- **Job:** one of two doors that close a chamber of hot acid. The operator must see in. One pattern has to serve both sides, turned over.
- **Datum:** cabinet's middle, its front face, and mid-height of the opening, which is 287 mm high.
- **Hinges:** 4 mm pins at 365 across and 20 back. They stand in noses 12 wide that reach 5 in front of the pin and whose faces lie 137 above and below the middle. A 0.8 mm washer lies on the lower one.
- **Swing:** 100 degrees. The hinged edge must stay inside the cabinet's side at 375 and clear of a frame whose face is 31 back.
- **Handle:** a strip 10 thick is screwed to the free edge at 36 across, with M3 screws 110 above and below the middle.
- **Stay:** its eye is cemented to the rear face.
- **Number:** 200 a year.

A see-through slab that takes pins and threads in its edges has to be thick. I use tinted acrylic of 10 mm, routed and polished: 338 x 282 mm and 1.1 kg. It leaves 2.5 mm above and below in the opening.

The pin sits in the middle of the thickness, so a 4.2 mm hole keeps 2.9 mm of wall on each side. Both outer corners are notched, 18 wide and 4.8 high, to let in the hinge noses. The notch's inner wall is 9 mm from the pin, and a square nose corner would be only 7.8, so the door turns freely.

The outer front edge is rounded at R8. Left square, it would swing out to 375.3, past the cabinet's side. The rear edge passes 10.3 mm from the pin, 0.7 clear of the frame. Everything is symmetrical about mid-height, so the same piece turned over is the other door.

CAD program (CadQuery, mm):

```python
"""Door."""

import cadquery as cq

SIDES = (1, -1)


def pair(middle, distance):
    return [middle - distance / 2, middle + distance / 2]


DOOR_Y = 15
DOOR_T = 10
DOOR_H = 282
DOOR_EDGE = 374
DOOR_R = 8
HANDLE_GAP = 2
HANDLE_W = 34
DOOR_W = DOOR_EDGE - HANDLE_GAP - HANDLE_W
PIVOT_X, PIVOT_Y, PIVOT_D = 365, 20, 4
HINGE_NOSE = 6
HINGE_SPAN = 286
WASHER_T, NOTCH_W = 0.8, 18
NOTCH_Z = HINGE_SPAN / 2 - HINGE_NOSE - WASHER_T
HANDLE_SCREWS = pair(0, 220)
PITCH = {1.6: 0.35, 3: 0.5, 4: 0.7, 5: 0.8, 6: 1, 9: 0.75, 10: 1.5}  # M9 is a fine thread


def tapped(plane, points, d, depth):
    """Blind threads, drilled three pitches deeper."""
    threads = plane.pushPoints(points).circle(d / 2).extrude(depth)
    drills = plane.pushPoints(points).circle((d - PITCH[d]) / 2).extrude(depth + 3 * PITCH[d])
    return threads.union(drills)


inner = DOOR_EDGE - DOOR_W
door = (
    cq.Workplane("XY")
    .box(DOOR_W, DOOR_T, DOOR_H)
    .translate((inner + DOOR_W / 2, DOOR_Y + DOOR_T / 2, 0))
    .edges("|Z and >X and <Y")
    .fillet(DOOR_R)
)

notches = (
    cq.Workplane("XZ", origin=(0, DOOR_Y + DOOR_T, 0))
    .pushPoints([(DOOR_EDGE, s * (NOTCH_Z + NOTCH_W)) for s in SIDES])
    .rect(2 * NOTCH_W, 2 * NOTCH_W)
    .extrude(DOOR_T)
    .edges("|Y")
    .fillet(3)
)
door = door.cut(notches)

for s in SIDES:
    pivot = (
        cq.Workplane("XY", origin=(PIVOT_X, PIVOT_Y, s * NOTCH_Z))
        .circle((PIVOT_D + 0.2) / 2)
        .extrude(-s * 12)
    )
    door = door.cut(pivot)

handle_side = cq.Workplane("YZ", origin=(inner, 0, 0))
door = door.cut(tapped(handle_side, [(DOOR_Y + DOOR_T / 2, z) for z in HANDLE_SCREWS], 3, 12))

result = door
```
